Needed: the rear cap of an oil-filled underwater thruster, fifty a year. It closes a motor housing 68 mm outside, bored 64 mm for the first 9 mm, narrowing to 63 mm at 10.5 mm, with three 4.5 mm screw holes 5 mm from the end. A bearing carrier inside, 17 mm from the end, must be held in place by the cap. The cap houses and cools a potted driver, 41.8 mm across and 30 mm long, with a capacitor 18 mm across and 12 mm long on its inner face. The motor's leads are already joined to the driver and must not be twisted. A cable socket, M16 × 1.5 with an 11 mm thread, needs a 24 mm flat and points sideways, midway between two of the screws. The oil, 0.5 bar above the sea, is filled and bled at the rearmost point through an M10 × 1 plug. Water flows in past the cap.

A screwed cap would wind up the leads, so this one has a plain spigot that is pushed straight in and held by three radial M4 screws. It is turned from aluminium, which also carries the driver's heat to the sea.

The spigot is 17 mm long, so its end holds the bearing carrier. Its first part fits the 64 mm bore and takes the screws; the O-ring, 59.5 × 2 mm, lies deeper, in the 63 mm bore. In its groove it stands about 63.9 mm across, so on its way in it can brush the edges of the housing's screw holes, which must be deburred, but isn't squeezed against them. The cap's own threaded holes are on the sea's side of the seal and must stay blind: they are 8.6 mm deep, which leaves about 1.4 mm under the drill's tip.

The driver's bay is 42 mm across and 44 mm deep. Behind it a 16 mm passage meets the side socket and leads on to the plug at the tip, so air can leave there. The last 18 mm taper to 26 mm for the inflow.

CAD program (build123d, mm):

```python
"""Thruster tail. The driver's bay, a socket for the cable at the side, and the oil plug at the tip.

z runs with the flow, from the middle of the propeller: the housing's end lies at z = -249, and the cap's tip at z = -322."""

import math
from build123d import *

PITCH = {3: 0.5, 4: 0.7, 5: 0.8, 6: 1, 8: 1.25, 10: 1.5, 12: 1.75, 16: 2}
FINE = 1.5  # pitch of the socket's thread
GLAND_D = 16
SPOT_FACE = 24
PLUG_D, PLUG_PITCH = 10, 1  # fills, vents and drains the oil
LEAD = 0.5  # chamfer on the spigot's end
RUN = 0.05  # clearance, off the spigot's diameter; twice as much where it takes the screws
BODY_D = 68
BODY_Z = (-249, -78)
TAIL_Z = -322
TAIL_CONE = (-300, 26)
CONNECTOR_Z = -288
SPIGOT_D = 63
SPIGOT_L = 17
SPIGOT_GROOVE = 59.9
TAIL_PILOT, TAIL_SEAL, TAIL_SCREW, TAIL_SCREWS = (64, 9), 13.3, 5, (60, 180, 300)  # the tail is pushed straight home, so its leads don't twist
DRIVER_BAY = 42
DRIVER_Z = -276
X = Vector(1, 0, 0)
Z = Vector(0, 0, 1)
UP = (Align.CENTER, Align.CENTER, Align.MIN)


def polar(radius, angle):
    return radius * math.cos(math.radians(angle)), radius * math.sin(math.radians(angle))


def at(origin, z=Z, x=None):
    return Location(Plane(origin=origin, x_dir=x, z_dir=z))


def belt(*wheels):
    """The outline that a belt takes anticlockwise round (x, y, radius); a negative radius presses on it from outside."""
    spans = []
    for (x0, y0, r0), (x1, y1, r1) in zip(wheels, wheels[1:] + wheels[:1]):
        normal = math.atan2(y1 - y0, x1 - x0) - math.acos((r0 - r1) / math.hypot(x1 - x0, y1 - y0))
        c, s = math.cos(normal), math.sin(normal)
        spans.append((normal, (x0 + r0 * c, y0 + r0 * s), (x1 + r1 * c, y1 + r1 * s)))
    with BuildSketch(mode=Mode.PRIVATE) as sketch:
        with BuildLine():
            for (x, y, r), (before, _, start), (after, end, ahead) in zip(wheels, spans[-1:] + spans, spans):
                if r:
                    middle = before + ((after - before) % math.tau if r > 0 else -((before - after) % math.tau)) / 2
                    ThreePointArc(start, (x + r * math.cos(middle), y + r * math.sin(middle)), end)
                Line(end, ahead)
        make_face()
    return sketch.sketch


def rounded(*corners):
    """A polygon through (x, y, corner radius), either way round."""
    if sum(a[0] * b[1] - a[1] * b[0] for a, b in zip(corners, corners[1:] + corners[:1])) < 0:
        corners = corners[::-1]
    wheels = []
    for before, (x, y, r), after in zip(corners[-1:] + corners, corners, corners[1:] + corners[:1]):
        a, b = (Vector(p[0] - x, p[1] - y).normalized() for p in (before, after))
        centre = Vector(x, y) + (a + b) * (r / a.cross(b).length if r else 0)
        wheels.append((centre.X, centre.Y, r if b.cross(a).Z > 0 else -r))
    return belt(*wheels)


def section(*points):
    """Half the section of a turned piece, through (radius, z) or (radius, z, corner radius)."""
    return Plane.XZ * rounded(*[(*p, 0)[:3] for p in points]).face()


def bore(points, along, d, depth):
    with Locations(*[at(p, along) for p in points]):
        Cylinder(d / 2, depth, align=UP, mode=Mode.SUBTRACT)


def tapped(points, along, d, depth, spare=3):
    """A blind thread, with its core hole `spare` pitches deeper."""
    pitch = PITCH.get(d, FINE)
    bore(points, along, d, depth)
    bore(points, along, round(d - pitch + 0.01, 1), depth + spare * pitch)


def tail_spigot():
    """Corners of the tail's plain spigot: the pilot that takes the screws, then the seal, which passes their holes in a wider bore."""
    pilot, land, (first, last) = (TAIL_PILOT[0] - 2 * RUN) / 2, (SPIGOT_D - RUN) / 2, (TAIL_SEAL + k * PISTON_GROOVE[1] / 2 for k in (-1, 1))
    steps = [(pilot, 0), (pilot, TAIL_PILOT[1] - 1), (land, TAIL_PILOT[1] - 0.5), (land, first), (SPIGOT_GROOVE / 2, first), (SPIGOT_GROOVE / 2, last), (land, last), (land, SPIGOT_L - LEAD), (land - LEAD, SPIGOT_L)]
    return [(r, BODY_Z[0] + depth) for r, depth in steps]


CONNECTOR_R, TAIL_ROOM = BODY_D / 2 - 2.5, CONNECTOR_Z - 10
PISTON_GROOVE = (21.9, 2.65)

core = (PLUG_D - PLUG_PITCH) / 2
with BuildPart() as part:
    revolve(section((PLUG_D / 2, TAIL_Z), (TAIL_CONE[1] / 2, TAIL_Z), (BODY_D / 2, TAIL_CONE[0] - 4, 8), (BODY_D / 2, BODY_Z[0]), *tail_spigot(), (DRIVER_BAY / 2, BODY_Z[0] + SPIGOT_L), (DRIVER_BAY / 2, DRIVER_Z),
                    (GLAND_D / 2, DRIVER_Z), (GLAND_D / 2, TAIL_ROOM), (core, TAIL_ROOM), (core, TAIL_Z + 12), (PLUG_D / 2, TAIL_Z + 12)))
    for d, floor in ((SPOT_FACE, CONNECTOR_R), (GLAND_D, CONNECTOR_R - 14), (GLAND_D - FINE, 2)):
        bore([(floor, 0, CONNECTOR_Z)], X, d, BODY_D)
    for angle in TAIL_SCREWS:
        tapped([(*polar(TAIL_PILOT[0] / 2, angle), BODY_Z[0] + TAIL_SCREW)], polar(-1, angle), 4, 7.2, spare=2)  # its floor keeps the sea from the driver's bay

result = part.part
```
